- Carries a lift rotor's thrust, up to 90 N upward, from its motor bracket into a drone's body.
- Datum: rotor axis (x forward) and top face of the bracket (z up), in mm.
- Bracket: 3 mm plate with the motor directly below it. Two holes for M4 screws from underneath at x -33.5 and -42; a locating slot 5.9 × 6.75 centred at x 11.25.
- The body's lower skin lies at about z 80, with a slot 9 wide from x -7 to 71.
- Inside, a 4 mm plywood rib lies against the outboard face, from x -20 to 306.
- A 3 mm bulkhead crosses at x 84.5. Nothing may rise above z 100.6 there.
- A separate fairing covers it outside. It is bonded to the skin and screwed to the bracket, and shares the rotor's torque, up to 2.7 N m about the rotor's axis. The same part must serve left and right.
- 80 a year.

The thrust lies in one plane, so a flat plate does the job, cut by laser from 6061-T6. The rotor's torque bends it sideways, but the fairing shares that. Being flat, it serves both sides.

The foot is 61 mm long and sits on the bracket over the rotor's axis. A tenon 2.8 mm long drops into the bracket's slot and stays clear of the motor. Two M4 threads enter the foot's edge from below. They settle the thickness: 6.35 mm leaves 1.2 on each side of the thread.

From there a bar 24 mm wide leans forward by 30 degrees, passes the skin's slot and runs into a level head 18 mm high. The head fits under the bulkhead's limit. Three tapped M4 holes take the rib's bolts, two behind the bulkhead and one ahead.

At the first bolt 90 N on 54 mm give about 14 MPa. The torque of 2.7 N m would add 29 MPa there if the strut bore it alone, as the bolt's hole leaves 14 of the head's 18 mm against sideways bending. Together that is under 45 MPa, which is low, so four 11 mm holes lighten the bar. It is anodised against weather.

The model, in CadQuery:

```python
"""Rear strut. x = 0 is the rotor's axis; z = 0 lies 1.6 above the bracket's top face, on which the foot stands."""

import math
import cadquery as cq

HOUSING_WALL = 1.6
STRUT_T = 6.35
STRUT_TOE = 14
STRUT_HEEL = -47
STRUT_TENON = (5.5, 2.8)
STRUTS = {"front": (63, 4, 104, -205), "middle": (58, 4, 99, -155), "rear": (-30, 14, 99, 123)}  # rake aft, height of the heel, top, end of the head
STRUT_KNEE, STRUT_W = 81, 24  # the rear one turns forward inside the body
STRUT_BOLTS = {"front": [(-155, 72), (-175, 82), (-195, 92)], "middle": [(-112, 63), (-129, 74), (-146, 84)], "rear": [(54, 90), (72, 90), (113, 90)]}
STRUT_HOLES, STRUT_HOLE_D = {"front": range(-58, -135, -19), "middle": range(-58, -95, -17), "rear": range(8, 42, 11)}, 11  # x of the lightening holes
FOOT_SCREWS, FOOT_THREAD, FOOT_DRILL = (-33.5, -42), 9, 12
name = "rear"

rake, heel, top, end = STRUTS[name]
lean, sole, (tenon_l, tenon_h) = math.tan(math.radians(rake)), -HOUSING_WALL, STRUT_TENON
front = lambda z: STRUT_TOE - (z - sole) * lean
if rake > 0:
    wide = front(heel) - STRUT_HEEL
    head = [(front(top), top), (end, top), (end, heel + (STRUT_HEEL - end) / lean)]
else:
    wide = STRUT_W / math.cos(math.radians(rake))
    head = [(front(STRUT_KNEE), STRUT_KNEE), (end, STRUT_KNEE), (end, top), (front(top) - wide, top), (front(heel) - wide, heel)]
tenon = [
    (STRUT_TOE - tenon_l, sole),
    (STRUT_TOE - tenon_l, sole - tenon_h),
    (STRUT_TOE, sole - tenon_h),
]

bar = (
    cq.Workplane("XZ")
    .polyline([(STRUT_HEEL, sole), *tenon, (STRUT_TOE, sole), *head, (STRUT_HEEL, heel)])
    .close()
    .extrude(STRUT_T / 2, both=True)
    .edges("|Y")
    .filter(lambda e: e.Center().z > sole + 1)
    .fillet(3)
)

holes = (
    cq.Workplane("XZ")
    .pushPoints([(x, sole + (STRUT_TOE - wide / 2 - x) / lean) for x in STRUT_HOLES[name]])
    .circle(STRUT_HOLE_D / 2)
    .extrude(STRUT_T, both=True)
)
bolts = cq.Workplane("XZ").pushPoints(STRUT_BOLTS[name]).circle(2).extrude(STRUT_T, both=True)  # tapped M4
bar = bar.cut(holes).cut(bolts)

foot = cq.Workplane("XY", origin=(0, 0, sole)).pushPoints([(x, 0) for x in FOOT_SCREWS])
bar = bar.cut(foot.circle(2).extrude(FOOT_THREAD))  # tapped M4
foot = cq.Workplane("XY", origin=(0, 0, sole)).pushPoints([(x, 0) for x in FOOT_SCREWS])
bar = bar.cut(foot.circle(1.65).extrude(FOOT_DRILL))

result = bar
```
